This part carries an AC servo motor and closes its shaft end. Measured rearward from the mounting face, it needs a 130 mm square flange for four M8 screws on a 145 mm circle, a 110 h7 pilot reaching to -6 mm with an 80 x 8 mm shaft seal flush in it, a seat for a steel bearing holder (59.99 mm spigot, 76 mm flange touching at 11 mm, six M4 screws on a 68 mm circle), and at 34 mm a joint to an octagonal stack 126 mm across flats, with four sunk M5 tie bolts in alternate corners (127 mm circle) and two 4.02 mm pins, 5.5 mm proud, in opposite free corners (129 mm circle). The winding fills radii 40 to 54 mm from 15 mm rearward; the bearing brings 925 N across and 270 N along, the stack 18 N m, in coolant splash at 85 °C; 20,000 a year.

So many seats on one hollow body, 20,000 times a year, suit a die casting in A380, machined only where something fits. Pilot, flange face, seal bore and holder seat are turned in one chucking, so the shaft runs true to the pilot.

The floor steps forward behind the pilot and so stays 5.5 mm thick; eight ribs, 3.5 mm thick at the foot, tie the hub to the outer wall. That wall is 3 mm at the joint and swells round bolts and pins. The flange is 6 mm thick, but 12 mm at the M8 holes. The holder's flange pulls against a web 4.5 mm thick, with its screw heads behind the seal.

The tie bolts' heads sit 5.6 mm deep, 0.6 mm below the face. One pin enters a 4.03 mm hole, a slip fit so that the bracket draws off; the other lies in a slot 4.06 mm wide and 4.6 mm long that points at the first, so their distance may stray.

The model, in build123d:

```python
"""Front bracket."""

import math
from build123d import *

FLANGE, FLANGE_T, FLANGE_CORNER_D = 130, 6, 165
LIP, LIP_T, LIP_SWELL_R = 127, 2.5, 6.3
PILOT_D, PILOT_H, PILOT_RELIEF_W, PILOT_RELIEF = 109.98, 6, 3, 0.2
MOUNT_CIRCLE, MOUNT_D, MOUNT_BOSS_D, MOUNT_BOSS_H, MOUNT_WEB = 145, 9, 18.5, 12, 10
FLATS, CORNER_R = 126, 3
FRONT_L = 34
TIE_CIRCLE, TIE_TURN, PIN_TURN = 127, 22.5, 67.5
TIE_D, TIE_HEAD_D, TIE_SEAT = 5.5, 9, 5.6
PIN_CIRCLE, PIN_HOLE, PIN_DEPTH, PIN_BOSS_D, REAM_STOCK, REAM_ROOM = 129, 4, 7, 7.5, 0.2, 0.8
PIN_SLIP_HOLE = 4.03
PIN_SLOT_W, PIN_SLOT_L = 4.06, 4.6  # the clocking pin lies in a slot that points at the centring pin
DRAFT, CORE_DRAFT, STOCK, BREAK = 1, 2, 0.5, 0.3
ROOM_FLATS, ROOM_DRAFT, TIE_BOSS_D, RIB_T = 120, 1.3, 9.5, 3.5
FRONT_FLOOR, POCKET_FLOOR, POCKET_D, FRONT_HUB_D, FRONT_HUB_END = 5.5, -0.5, 104, 87, 11
HOLDER_SEAT_X = 6.5
HOLDER_SEAT_D = 60
HOLDER_CIRCLE, HOLDER_SCREWS, HOLDER_HOLE = 68, 6, 4.5
SEAL_D = 80
UPWARD = (Align.CENTER, Align.CENTER, Align.MIN)
DOWNWARD = (Align.CENTER, Align.CENTER, Align.MAX)


def lean(height, angle=DRAFT):
    return height * math.tan(math.radians(angle))


def polar(radius, angle):
    return radius * math.cos(math.radians(angle)), radius * math.sin(math.radians(angle))


def circle_of(diameter, count, start=0):
    return [polar(diameter / 2, start + 360 * k / count) for k in range(count)]


def outline(corners, plane=Plane.XY):
    """A face through corners (u, v) or (u, v, radius)."""
    with BuildSketch() as shape:
        Polygon(*[corner[:2] for corner in corners], align=None)
        for u, v, radius in (corner for corner in corners if len(corner) == 3):
            fillet(shape.vertices().sort_by_distance((u, v, 0))[0], radius)
    face = shape.face()
    return plane * (face if face.normal_at().Z > 0 else -face)


def half_section(corners):
    """A face through corners (radius, z), to be revolved."""
    return outline(corners, Plane.XZ)


def octagon(flats, corner, z, bites=()):
    """The body's outline at height z, less round bites (places, radius)."""
    with BuildSketch(Plane.XY.offset(z)) as shape:
        RegularPolygon(flats / 2, 8, major_radius=False, rotation=22.5)
        for places, radius in bites:
            with Locations(*places):
                Circle(radius, mode=Mode.SUBTRACT)
        if corner:
            fillet(shape.vertices(), corner)
    return shape.sketch


def drafted(face, height, angle):
    """A prism that narrows as it leaves its face, upward or downward."""
    face = face.faces()[0]
    return Solid.extrude_taper(face if height > 0 else -face, face.normal_at() * height, angle)


def ribs(inner, outer, z, height, count=8, start=22.5):
    """Radial ribs that stand on z."""
    rib = drafted(outline([(inner, -RIB_T / 2), (outer, -RIB_T / 2), (outer, RIB_T / 2), (inner, RIB_T / 2)], Plane.XY.offset(z)), height, CORE_DRAFT)
    return [rib.rotate(Axis.Z, start + 360 * k / count) for k in range(count)]


def core_pin(diameter, depth, angle=DRAFT):
    """A cored hole that has this diameter at z = 0 and narrows as it runs down, or up if depth is negative."""
    return Solid.make_cone(diameter / 2, diameter / 2 - lean(abs(depth), angle), abs(depth), Plane((0, 0, 0), z_dir=(0, 0, -depth)))


def pin_hole(diameter):
    """A blind reamed hole for a stack pin that runs down from z = 0."""
    with BuildPart() as hole:
        Cylinder(diameter / 2, PIN_DEPTH, align=DOWNWARD)
        Cylinder((PIN_HOLE - REAM_STOCK) / 2, PIN_DEPTH + REAM_ROOM, align=DOWNWARD)
        Cone(diameter / 2, diameter / 2 + BREAK, BREAK, align=DOWNWARD)
    return hole.part


def pin_slot():
    """A blind slot for a stack pin, in line with the other pin, that runs down from z = 0."""
    with BuildPart() as slot:
        with BuildSketch():
            SlotOverall(PIN_SLOT_L, PIN_SLOT_W, rotation=PIN_TURN)
        extrude(amount=-PIN_DEPTH)
        Cylinder((PIN_HOLE - REAM_STOCK) / 2, PIN_DEPTH + REAM_ROOM, align=DOWNWARD)
        with BuildSketch():
            SlotOverall(PIN_SLOT_L + 2 * BREAK, PIN_SLOT_W + 2 * BREAK, rotation=PIN_TURN)
        extrude(amount=-BREAK, taper=45)
    return slot.part


def face_rim(part, z):
    """The outer edge of a part's flat face at height z."""
    return max((face.outer_wire() for face in part.faces().filter_by(Plane.XY).filter_by_position(Axis.Z, z - 0.01, z + 0.01)), key=lambda rim: rim.length)


TIE_HOLES, PIN_HOLES = circle_of(TIE_CIRCLE, 4, TIE_TURN), circle_of(PIN_CIRCLE, 4, PIN_TURN)
MOUNT_HOLES = circle_of(MOUNT_CIRCLE, 4, 45)
DOWELS = CENTRING_PIN, CLOCKING_PIN = PIN_HOLES[::2]
HOLDER_HOLES = circle_of(HOLDER_CIRCLE, HOLDER_SCREWS)


def bracket_room(z, depth):
    """The hollow for the end turns, from a bracket's open end."""
    with BuildPart() as room:
        add(drafted(octagon(ROOM_FLATS, 3.5, z, [(TIE_HOLES, TIE_BOSS_D / 2), (PIN_HOLES, PIN_BOSS_D / 2)]), depth, ROOM_DRAFT))
        fillet(room.edges().group_by(Axis.Z)[-1 if depth > 0 else 0], 0.8)
    return room.part


def front_casting():
    root = FLATS + 2 * lean(FRONT_L - FLANGE_T)
    face = -PILOT_H - STOCK
    with BuildPart() as casting:
        with BuildSketch(Plane.XY.offset(LIP_T)) as plate:
            Rectangle(FLANGE, FLANGE)
            Circle(FLANGE_CORNER_D / 2, mode=Mode.INTERSECT)
            fillet(plate.vertices(), 2)
        extrude(amount=FLANGE_T - LIP_T, taper=3)
        fillet(casting.edges().group_by(Axis.Z)[-1], 0.8)
        with BuildSketch(Plane.XY.offset(LIP_T), mode=Mode.PRIVATE) as lip:
            Rectangle(LIP, LIP)
            Circle(FLANGE_CORNER_D / 2 - 0.2, mode=Mode.INTERSECT)
            with Locations(*TIE_HOLES):
                Circle(LIP_SWELL_R - 0.1)
        add(drafted(lip.sketch, -LIP_T - STOCK, 3))
        add(drafted(octagon(root, CORNER_R + 0.5, FLANGE_T), FRONT_L - FLANGE_T + STOCK, DRAFT))
        add(drafted(octagon(root + 2.6, CORNER_R + 1.8, FLANGE_T - 1), 2.5, 35))  # blend from flange to body
        with BuildPart(mode=Mode.PRIVATE) as boss:
            with BuildSketch(Plane.XY.offset(FLANGE_T - 1)):
                with Locations((MOUNT_CIRCLE / 2, 0)):
                    Circle(MOUNT_BOSS_D / 2)
                    Rectangle(MOUNT_BOSS_D, MOUNT_WEB, align=(Align.MAX, Align.CENTER))
            extrude(amount=MOUNT_BOSS_H - FLANGE_T + 1, taper=3)
            fillet(boss.edges().group_by(Axis.Z)[-1], 1.2)
        with PolarLocations(0, 4, 45):
            add(boss.part)
        revolve(half_section([(0, face), (PILOT_D / 2 + STOCK, face), (PILOT_D / 2 + STOCK + 0.3, 0), (0, 0)]), Axis.Z)
        add(bracket_room(FRONT_L + 1, FRONT_FLOOR - FRONT_L - 1), mode=Mode.SUBTRACT)
        revolve(half_section([(0, FRONT_FLOOR + 1), (POCKET_D / 2, FRONT_FLOOR + 1), (POCKET_D / 2 - 1, POCKET_FLOOR, 2),
                              (FRONT_HUB_D / 2 + 0.6, POCKET_FLOOR, 2), (FRONT_HUB_D / 2 + 0.4, FRONT_FLOOR - 1), (0, FRONT_FLOOR - 1)]), Axis.Z, mode=Mode.SUBTRACT)
        revolve(half_section([(0, FRONT_FLOOR - 1), (FRONT_HUB_D / 2 + 0.4, FRONT_FLOOR - 1), (FRONT_HUB_D / 2, FRONT_HUB_END + STOCK, 1), (0, FRONT_HUB_END + STOCK)]), Axis.Z)
        add(ribs(FRONT_HUB_D / 2 - 1, TIE_CIRCLE / 2 - 1.5, POCKET_FLOOR, FRONT_HUB_END - POCKET_FLOOR - 1))
        throat = HOLDER_SEAT_D / 2 - STOCK
        revolve(half_section([(0, face - 1), (SEAL_D / 2 - 0.3, face - 1), (SEAL_D / 2 - 0.8, HOLDER_SEAT_X - STOCK), (throat - 0.3, HOLDER_SEAT_X - STOCK),
                              (throat + 0.1, FRONT_HUB_END + 1), (0, FRONT_HUB_END + 1)]), Axis.Z, mode=Mode.SUBTRACT)
        with Locations(*[(x, y, -STOCK) for x, y in MOUNT_HOLES]):
            add(core_pin(MOUNT_D - STOCK, -MOUNT_BOSS_H - STOCK, CORE_DRAFT), mode=Mode.SUBTRACT)
        with Locations(*[(x, y, -STOCK) for x, y in TIE_HOLES]):
            add(core_pin(TIE_HEAD_D - 2 * STOCK, -TIE_SEAT), mode=Mode.SUBTRACT)
        with Locations(*[(x, y, FRONT_L + STOCK) for x, y in TIE_HOLES]):
            add(core_pin(TIE_D - STOCK, FRONT_L), mode=Mode.SUBTRACT)
    return casting.part


with BuildPart() as bracket:
    add(front_casting())
    pilot, seal, seat = PILOT_D / 2, SEAL_D / 2, HOLDER_SEAT_D / 2
    revolve(half_section([(0, -10), (FLANGE, -10), (FLANGE, 0), (pilot + PILOT_RELIEF_W, 0), (pilot, PILOT_RELIEF), (pilot, 0.5 - PILOT_H), (pilot - 0.5, -PILOT_H), (seal + 0.3, -PILOT_H),
                          (seal, 0.8 - PILOT_H), (seal, HOLDER_SEAT_X), (seat, HOLDER_SEAT_X), (seat, FRONT_HUB_END - 0.5), (seat + 0.5, FRONT_HUB_END),
                          (FRONT_HUB_D / 2 + 2, FRONT_HUB_END), (FRONT_HUB_D / 2 + 2, FRONT_HUB_END + 1), (0, FRONT_HUB_END + 1)]), Axis.Z, mode=Mode.SUBTRACT)
    with Locations(*HOLDER_HOLES):
        Cylinder(HOLDER_HOLE / 2, FRONT_HUB_END, align=UPWARD, mode=Mode.SUBTRACT)
    with Locations((0, 0, FRONT_L)):
        Cylinder(FLANGE, 2, align=UPWARD, mode=Mode.SUBTRACT)
    with Locations(*MOUNT_HOLES):
        Cylinder(MOUNT_D / 2, MOUNT_BOSS_H, align=UPWARD, mode=Mode.SUBTRACT)
        Cone(MOUNT_D / 2 + BREAK, MOUNT_D / 2, BREAK, align=UPWARD, mode=Mode.SUBTRACT)
    with Locations(*TIE_HOLES):
        Cylinder(TIE_D / 2, FRONT_L, align=UPWARD, mode=Mode.SUBTRACT)
        Cylinder(TIE_HEAD_D / 2, TIE_SEAT, align=UPWARD, mode=Mode.SUBTRACT)
        Cone(TIE_HEAD_D / 2 + BREAK, TIE_HEAD_D / 2, BREAK, align=UPWARD, mode=Mode.SUBTRACT)
    with Locations((*CENTRING_PIN, FRONT_L)):
        add(pin_hole(PIN_SLIP_HOLE), mode=Mode.SUBTRACT)
    with Locations((*CLOCKING_PIN, FRONT_L)):
        add(pin_slot(), mode=Mode.SUBTRACT)
    chamfer(face_rim(bracket.part, 0).edges(), BREAK)

result = bracket.part
```
